- The part stands between a swinging aluminium arm and a fixed side plate of a washing robot. It takes the arm's end thrust, and catches the shaft if the arm is knocked.
- Datum: the plate's inner face, with z toward the arm.
- Plate: 5 mm thick. Four countersunk M4 x 10 screws come through it, flush outside, on a 15 x 17 mm rectangle about the shaft's axis.
- Arm: its face is at z 5.5, and its eye is about 24 mm across.
- Shaft: 11.95 mm across, ending at z 1.5. Glands elsewhere carry it, so it must not touch in normal running.
- Load: 240 N of thrust, when the robot leans on the arm; slow swings of 60 degrees.
- Wet and gritty, with no regular greasing.
- 300 a year.

Aluminium rubbing on a steel plate would gall, so a bronze ring goes between them. Phosphor bronze tolerates water and slow, dry rubbing.

The ring is 5 mm thick and leaves the arm 0.5 mm of play. Thrust of 240 N on the roughly 300 mm² that the eye covers is under 1 MPa.

Its bore is 12.6 mm, about 0.3 mm clear of the shaft all round. The glands therefore do the carrying, and the bush helps only after a knock.

The four screws thread into the ring itself. A 10 mm screw through the 5 mm plate fills the whole thread, but ends level with the rubbing face, under the arm's eye. That leaves nothing for wear or for the screw's own tolerance of about 0.3 mm in length, and its steel end would then score the arm. So the side plate's designer is asked for M4 x 8 screws in place of the brief's M4 x 10: these end 2 mm below the face, and their 3 mm of thread is enough, as the thrust presses the ring onto the plate. A longer one must never be fitted. An outside diameter of 32 mm leaves 2.7 mm of bronze beyond the threads. It is turned from bar and tapped in a jig.

The part in build123d (millimetres):

```python
"""Lift bush. The glands carry the shaft; this bush takes its end thrust, and a knock on the arms."""

from math import radians, sin, tan
from build123d import *

SIDES = (-1, 1)  # right, left
UP = (0, 0, 1)
FORE = (1, 0, 0)
LEFT = (0, 1, 0)
BUSH_SCREWS = (15, 17)
BUSH_T = 5


def corners(size, centre=(0, 0)):
    return [(centre[0] + a * size[0] / 2, centre[1] + b * size[1] / 2) for a in SIDES for b in SIDES]


def at(x=0, y=0, z=0, way=UP, turn=0):
    """A place whose own z points along way."""
    way = Vector(way).normalized()
    ahead = LEFT if abs(way.X) > 0.99 else Vector(FORE) - way * way.X
    return Plane((x, y, z), x_dir=ahead, z_dir=way).location * Rot(0, 0, turn)


def outline(points, plane=Plane.XY):
    """A face through corners (a, b); (a, b, r) rounds the corner, (a, b, -c) chamfers it."""
    stops = []
    for k, corner in enumerate(points):
        here, size = Vector(corner[:2]), corner[2] if len(corner) > 2 else 0
        back, on = ((Vector(p[:2]) - here).normalized() for p in (points[k - 1], points[(k + 1) % len(points)]))
        half = radians(back.get_angle(on)) / 2
        leg = size / tan(half) if size > 0 else -size
        crown = here + (back + on).normalized() * (size / sin(half) - size) if size > 0 else None
        stops.append((here + back * leg, crown, here + on * leg))
    edges = []
    for (start, crown, end), following in zip(stops, stops[1:] + stops[:1]):
        if crown is not None:
            edges.append(Edge.make_three_point_arc(start, crown, end))
        elif (end - start).length > 1e-6:
            edges.append(Edge.make_line(start, end))
        if (following[0] - end).length > 1e-6:
            edges.append(Edge.make_line(end, following[0]))
    return plane * Face(Wire(edges))


def turned(*steps, place=None, mode=Mode.ADD):
    """Revolves corners (diameter, z) or (diameter, z, chamfer) about the z of place."""
    place = place or Location()
    section = outline([(s[0] / 2, s[1], -s[2] if len(s) > 2 else 0) for s in steps], Plane.XZ)
    revolve(place * section, Axis.Z.located(place), mode=mode)


def rod(d, start, way, length, mode=Mode.ADD):
    turned((0, 0), (d, 0), (d, length), (0, length), place=at(*start, way), mode=mode)


def hole(d, start, way, depth):
    rod(d, start, way, depth, Mode.SUBTRACT)


with BuildPart() as p:
    turned((12.6, 0, 0.5), (32, 0, 0.3), (32, BUSH_T, 0.3), (12.6, BUSH_T, 0.5))
    for spot in corners(BUSH_SCREWS):
        hole(4, (*spot, 0), UP, BUSH_T)  # for M4 x 8 screws, which end 2 below the rubbing face

result = p.part
```
